The piece roofs a gear train and hangs the whole gearmotor in a servo bay. Datum: lower rim z = 0, case centre x = 0.

- Below: a 40 x 20 case with a spigot 38.5 x 18.5 x 0.8.
- Bay: opening 42 x 20.5, ledge at z = 2.5, M3 screws with washers on 48 x 10.
- Shaft, 6 mm, at x = 10. Its bushing, 8.7 over the ribs and 2.4 high, presses in from below to z = 12.6 and brings 13 N sideways. An impeller turns above z = 14.
- 1.5 mm pins at x = -0.8 and -10.4 end at z = 10.95. Their gears top out at z = 9.6 and need 0.2 float; the first has a dish 0.7 deep, 8.4 across.
- The output wheel, 15.9 across, turns at x = 10.
- Four 2 mm thread-forming screws at x ±17.5, y ±7.5 reach z = 7.4.
- Damp air, 0 to 40 °C. 50,000 a year, from tools without side actions.

Everything here can face up or down, so the cover is moulded in glass-filled nylon and pulled along the shaft. The roof is at 11.8 mm, with 1.2 mm side walls and 1.5 mm ends.

The ears start at z = 2.5, are 2.2 mm thick and span 52.4 mm. Their 5.2 mm holes are open outward and leave the M3 screws some adjustment. A thin gusset along each edge stiffens them.

A conical boss rises to z = 13.6, 0.4 mm under the impeller. The bushing's seat is 8.6 mm, 0.1 mm tight on the ribs, with 1 mm of boss above it as a stop. The boss hole is 6.8 mm, so the shaft runs in the bushing alone.

Two sockets take the pin tops with 0.02 mm of play and 0.15 mm above them. The one at x = -0.8 reaches down into the gear's dish for a deeper hold. The screws form their threads in 1.75 mm pilots.

The model, in CadQuery:

```python
"""Top cover. Gear cover with bevelled roof, shaft boss and two ears; z = 0 is its lower rim."""

import cadquery as cq
from math import radians, tan

CASE_W = 20
CORNER_R = 1.2
BOTTOM_H = 4.7
MIDDLE_H = 17.7
TOP_L, TOP_H = 40.8, 11.8
DRAFT = 0.5  # degrees
WALL = 1.2
LIP_L = 38.5
LIP_W = 18.5
LIP_H = 0.8
LIP_PLAY = 0.2
INSIDE_R = 0.4
SCREW_X = 17.5
SCREW_Y = 7.5
POST_R = 2.2
PILOT_D = 1.75
PILOT_DEPTHS = {-1: 8.6, 1: 9.6}  # cored up to the roof's wall at the motor end and at the shaft end
BEVELS = {-1: (3.5, 2.4), 1: (1.9, 1.7)}  # length and drop at the motor end and at the shaft end
EDGE_R = 0.7
BOSS_FOOT_D, BOSS_TOP_D, BOSS_H, BOSS_HOLE_D, BOSS_BLEND = 12.4, 10, 1.8, 6.8, 0.6
EAR_SPAN, EAR_RISE, EAR_T, EAR_R = 52.4, 2.5, 2.2, 1.2
EAR_PITCH_X, EAR_PITCH_Y, EAR_HOLE_D, EAR_SLOT_W = 48.8, 10.6, 5.2, 4.1
GUSSET_T, GUSSET_H = 0.8, 2.6
TOP_END_WALL = 1.5
PIN_CENTRES = 9.6
OUTPUT_CENTRES = 10.8
OUTPUT_X = 10
CENTRE_X = OUTPUT_X - OUTPUT_CENTRES
MOTOR_X = CENTRE_X - PIN_CENTRES
FACE_1, FACE_2, FACE_3, FACE_OUT = 1.2, 1.5, 2.2, 3.8  # face widths of the wheels
GEAR_GAP, END_FLOAT = 0.6, 0.2  # the hubs stop a floating gear 0.4 short of its neighbour's teeth
DECK_GAP, LEAD_IN = 0.3, 0.3
PIN_D = 1.5
SEAT_PLAY = 0.02
PIN_BOSS_D = 3.9
END_SOCKET_D = 3.2
PINION_3_H = FACE_OUT + GEAR_GAP
DISH_DEPTH = 0.7
BUSH_D, BUSH_H, BUSH_CEILING = 8.6, 2.4, 1
DECK_DROP = 1.2
SOCKET_SKIN = 0.7
MIDDLE_Z = BOTTOM_H
TOP_Z = MIDDLE_Z + MIDDLE_H
ROOF_Z = TOP_Z + TOP_H
DECK_Z = TOP_Z - DECK_DROP
GEAR_1_Z = DECK_Z + DECK_GAP
GEAR_2_Z = GEAR_1_Z + FACE_1 + GEAR_GAP
GEAR_3_Z = GEAR_2_Z + FACE_2 + GEAR_GAP
GEARS_TOP_Z = GEAR_3_Z + PINION_3_H + FACE_3
BUSH_Z = ROOF_Z + BOSS_H - BUSH_CEILING - BUSH_H


def drafted_block(length, width, radius, z, height):
    """A block with its root at z; it narrows upward, or downward if height is negative."""
    outline = cq.Sketch().rect(length, width)
    if radius:
        outline = outline.vertices().fillet(radius).reset()
    return cq.Workplane("XY", origin=(0, 0, z)).placeSketch(outline).extrude(height, taper=DRAFT)


def room(length, width, depth, less):
    """The inside of a case part between its four screw posts, from its mouth at z = 0 upward."""
    post = drafted_block(4 * POST_R, 4 * POST_R, POST_R, depth, -depth).val()
    posts = (
        cq.Workplane("XY")
        .rarray(2 * (SCREW_X + POST_R), 2 * (SCREW_Y + POST_R), 2, 2)
        .eachpoint(lambda place: post.moved(place))
    )
    return (
        drafted_block(length, width, 0, 0, depth)
        .cut(posts)
        .cut(less)
        .faces(">Z")
        .edges("|X")
        .filter(lambda e: e.Length() > length / 2)
        .fillet(INSIDE_R)
    )


def drafted_round(at, d, height, lean=DRAFT):
    """A boss or cored hole, d across at its root; it narrows upward, or downward if height is negative."""
    tip_r = d / 2 - abs(height) * tan(radians(lean))
    return cq.Solid.makeCone(d / 2, tip_r, abs(height), cq.Vector(at), cq.Vector(0, 0, height))


def seat(at, d, depth):
    """A straight bore that runs upward, with a lead-in at its mouth."""
    lead_in = cq.Solid.makeCone(d / 2 + LEAD_IN, d / 2, LEAD_IN, cq.Vector(at), cq.Vector(0, 0, 1))
    return cq.Workplane("XY", origin=at).circle(d / 2).extrude(depth).union(lead_in)


def bevel_cuts(drop=0):
    """What the two bevels take off the top cover; lowered by drop, they shape its inside."""
    cuts = cq.Workplane("XZ")
    for side, (length, fall) in BEVELS.items():
        x, z = side * (TOP_L / 2 - length), TOP_H - drop * (1 + (fall / length) ** 2) ** 0.5
        cuts = cuts.polyline(
            [
                (x - side * length, z + fall),
                (x + 2 * side * length, z - 2 * fall),
                (x + 2 * side * length, z + fall),
            ]
        ).close()
    return cuts.extrude(CASE_W, both=True)


ear_top, ceiling = EAR_RISE + EAR_T, TOP_H - WALL
over_gears, bush_mouth = GEARS_TOP_Z + END_FLOAT - TOP_Z, BUSH_Z - TOP_Z

# Hull: drafted above the ears' undersides, with an upright skirt below
cover = (
    drafted_block(TOP_L, CASE_W, 0, EAR_RISE, TOP_H - EAR_RISE)
    .cut(bevel_cuts())
    .edges()
    .filter(lambda e: abs(e.Center().y) > CASE_W / 4 and e.Center().z > EAR_RISE + 1)
    .fillet(EDGE_R)
)
skirt = cq.Solid.extrudeLinear(cover.faces("<Z").val(), cq.Vector(0, 0, -EAR_RISE))
cover = cover.union(skirt)

# Ears, flush with the long walls, with a gusset along each edge
over_gusset = (
    cq.Workplane("XZ", origin=(0, 0, ear_top))
    .polyline(
        [
            (TOP_L / 2 - EDGE_R / 2, GUSSET_H),
            (EAR_SPAN / 2 - EAR_R / 2, 0),
            (EAR_SPAN, 0),
            (EAR_SPAN, GUSSET_H),
        ]
    )
    .close()
    .extrude(CASE_W, both=True)
)
between_gussets = cq.Workplane("XY", origin=(0, 0, ear_top)).box(
    EAR_SPAN, CASE_W - 2 * GUSSET_T, GUSSET_H, centered=(True, True, False)
)
ear_holes = cq.Workplane("XY").rarray(EAR_PITCH_X, EAR_PITCH_Y, 2, 2).circle(EAR_HOLE_D / 2).extrude(TOP_H)
ear_slots = (
    cq.Workplane("XY")
    .rarray(EAR_SPAN, EAR_PITCH_Y, 2, 2)
    .rect(EAR_SPAN - EAR_PITCH_X, EAR_SLOT_W)
    .extrude(TOP_H)
)
ears = (
    drafted_block(EAR_SPAN, CASE_W, EAR_R, EAR_RISE, EAR_T + GUSSET_H)
    .cut(over_gusset)
    .cut(over_gusset.mirror("YZ"))
    .cut(between_gussets)
    .cut(ear_holes)
    .cut(ear_slots)
)
cover = cover.union(ears)

# Conical boss, blended into the roof
boss_foot = (OUTPUT_X, 0, TOP_H)
boss = cq.Solid.makeCone(BOSS_FOOT_D / 2, BOSS_TOP_D / 2, BOSS_H, cq.Vector(boss_foot), cq.Vector(0, 0, 1))
cover = (
    cover.union(boss)
    .edges("%CIRCLE")
    .edges(cq.selectors.NearestToPointSelector(boss_foot))
    .fillet(BOSS_BLEND)
)

# Inside, with the bushing's seat and the two pin sockets
rebate = (
    cq.Workplane("XY")
    .box(LIP_L + LIP_PLAY, LIP_W + LIP_PLAY, LIP_H, centered=(True, True, False))
    .edges("|Z")
    .fillet(CORNER_R)
)
cover = (
    cover.cut(room(TOP_L - 2 * TOP_END_WALL, CASE_W - 2 * WALL, ceiling, bevel_cuts(WALL)))
    .cut(rebate)
    .union(drafted_round((OUTPUT_X, 0, ceiling), BUSH_D + 2 * WALL, bush_mouth - ceiling))
    .cut(seat((OUTPUT_X, 0, bush_mouth), BUSH_D, BUSH_H))
    .cut(cq.Workplane("XY", origin=boss_foot).circle(BOSS_HOLE_D / 2).extrude(BOSS_H))
)
for x, socket_d, socket_mouth in (
    (MOTOR_X, END_SOCKET_D, over_gears),
    (CENTRE_X, PIN_BOSS_D, over_gears - DISH_DEPTH),
):
    cover = cover.union(drafted_round((x, 0, ceiling), socket_d, socket_mouth - ceiling))
    cover = cover.cut(seat((x, 0, socket_mouth), PIN_D + SEAT_PLAY, TOP_H - SOCKET_SKIN - socket_mouth))
for side, depth in PILOT_DEPTHS.items():
    for y in (-SCREW_Y, SCREW_Y):
        mouth = (side * SCREW_X, y, LIP_H)
        cover = cover.cut(drafted_round(mouth, PILOT_D, depth))
        cover = cover.cut(drafted_round(mouth, PILOT_D + 2 * LEAD_IN, 2 * LEAD_IN, lean=45))

result = cover
```
